- Stiff arm that carries a flapping wing's hinge out from the stroke pivot. Two make one arm, with a 0.05 mm film glued between them.
- Datum: the stroke axis; x outboard, z up from the middle of the pivot film.
- The pivot film, 1.2 mm high, must bend freely up to x = 0.60.
- A crank laminate is glued on the front, from x = 0.60 to 0.93, z = ±0.6.
- The wing hinge's upper leaf, z = -0.40 to +0.35, is glued on the front from x = 0.93 outward.
- The wing pitches 73 degrees each way about a line at z = -0.5, from x = 1.15 outward, and must pass underneath.
- Bending: about 0.1 N mm about the stroke axis, reversing at 280 Hz.
- Mass far out costs lift.
- 80 yearly.

The crank and the wing hinge need different shapes, so the plate has two zones. From x = 0.60 to 0.93 it is 1.2 mm high and matches the crank laminate. Beyond that it becomes an arm that reaches x = 2.75 behind the hinge leaf.

The arm's lower edge is straight at z = -0.28, which is 0.22 mm above the pitch line and leaves the wing room to swing below. Its upper edge slopes from +0.6 down to a nose 0.08 mm high, because the bending falls off outward and weight there is dear.

At the heel the arm is 0.88 mm high. Two 0.09 mm plates, with film and glue between, make 0.255 mm, and 0.1 N mm then gives about 11 MPa without counting the hinge leaf's help. The plates are phenolic laminate, laser-cut in whole sheets and pressed before the arm is cut free.

The part in build123d (millimetres):

```python
"""Carrier plate, drawn flat: x is the brief's x, y is the brief's z, and the thickness runs up from z = 0."""

from build123d import *

PLATE_T = 0.09  # one plate; two make the arm
LINK_H = 1.2
STROKE_GAP = 1.2
HEEL, ARM_TIP, ARM_LOW, ARM_NOSE = 0.93, 2.75, -0.28, 0.08
CRANK_X = STROKE_GAP / 2  # the film's free length ends here; this plate and the crank laminate begin in line


def outline(points):
    with BuildSketch() as sketch:
        with BuildLine():
            Polyline(points, close=True)
        make_face()
    return sketch.sketch


CARRIER = [(CRANK_X, -LINK_H / 2), (HEEL, -LINK_H / 2), (HEEL, ARM_LOW), (ARM_TIP, ARM_LOW),
           (ARM_TIP, ARM_LOW + ARM_NOSE), (HEEL, LINK_H / 2), (CRANK_X, LINK_H / 2)]
points = CARRIER
thickness = PLATE_T

with BuildPart() as part:
    extrude(outline(points), amount=thickness, dir=(0, 0, 1))

result = part.part
```
